A motor's terminal box has two flat joints, one under its frame and one under its lid, and the same seal should serve both. Seen from the box's middle, the rims under the lid are about 61.5 mm square outside, and the wall at the top of the frame is 3 mm thick. The narrowest wall is that of the base, under the frame: 2.8 mm thick, on a rim about 62.6 mm square outside. On the cable gland's side the frame stands out further, to 33.3 mm. Four M3 lid screws stand at ±26 mm both ways. Four M3 frame screws stand at ±18.5 mm along the motor and ±22.5 mm across it, and pass through the lower joint only. Terminals and wires need the middle open. The joints must keep out dust and splashing water with the metal at up to about 120 °C, and the lid is opened at each cable change. Two per motor make 6,000 a year.

One shape for both joints means one cutting die and one spare part. It therefore carries all eight holes of 3.4 mm, although each joint leaves some of them unused.

I cut it from HNBR sheet, which stands 150 °C, on a steel-rule die. The sheet is 0.5 mm thick and is squeezed to 0.4.

Along the sides the frame is 3.2 mm wide, enough to cover the 3 mm wall under the lid. In the lower joint it ends about 0.6 mm inside the base's outer edge and covers 2.25 mm of the 2.8 mm wall, still in an unbroken band. In each corner it widens into a pad that surrounds both the lid's screw and the frame's screw, with 4.8 mm from the frame screw's centre to the window's edge. The rubber thus seals round the lower screws, and a thin frame does not tear at its holes when the lid is lifted. Between the pads the window stays open for terminals and wires.

CAD program (FreeCAD, mm):

```python
"""Box gasket."""

import FreeCAD as App
import Part
from FreeCAD import Vector

CLEAR = {2.5: 2.9, 3: 3.4, 4: 4.5, 5: 5.5, 6: 6.6}
GASKET_T = 0.5
LID = 61.5
BOX_R = 2.5
LID_SCREWS = 52
BOX_SCREWS = (37, 45)
GASKET_WEB = 3.2
GASKET_PAD = 4.8


def corners_of(length, width):
    return [(a * length / 2, b * width / 2) for a, b in ((1, 1), (-1, 1), (-1, -1), (1, -1))]


def outline(corners):
    """A flat face through right-angled corners (x, y, radius)."""
    points = [Vector(x, y, 0) for x, y, radius in corners]
    arcs = []
    for i, point in enumerate(points):
        radius = corners[i][2]
        back = (points[i - 1] - point).normalize()
        ahead = (points[(i + 1) % len(points)] - point).normalize()
        centre = point + (back + ahead) * radius
        middle = centre - (back + ahead).normalize() * radius
        arcs.append((point + back * radius, middle, point + ahead * radius))
    edges = []
    for i, (start, middle, end) in enumerate(arcs):
        edges.append(Part.Arc(start, middle, end).toShape())
        edges.append(Part.LineSegment(end, arcs[(i + 1) % len(arcs)][0]).toShape())
    return Part.Face(Part.Wire(edges))


LID_HOLES, BOX_FEET = corners_of(LID_SCREWS, LID_SCREWS), corners_of(*BOX_SCREWS)


def gasket_window():
    """The opening in a box gasket, with a pad in each corner for both screws."""
    edge, x, y = LID / 2 - GASKET_WEB, BOX_SCREWS[0] / 2 - GASKET_PAD, BOX_SCREWS[1] / 2 - GASKET_PAD
    quarter = [(edge, y, 1), (x, y, 3), (x, edge, 1)]
    half = quarter + [(-a, b, r) for a, b, r in reversed(quarter)]
    return half + [(-a, -b, r) for a, b, r in half]


up = Vector(0, 0, GASKET_T)
window = outline(gasket_window()).extrude(up)
gasket = outline([(x, y, BOX_R) for x, y in corners_of(LID, LID)]).extrude(up)
holes = [Part.makeCylinder(CLEAR[3] / 2, GASKET_T, Vector(x, y, 0)) for x, y in LID_HOLES + BOX_FEET]

result = gasket.cut([window] + holes)
Part.show(result)
```
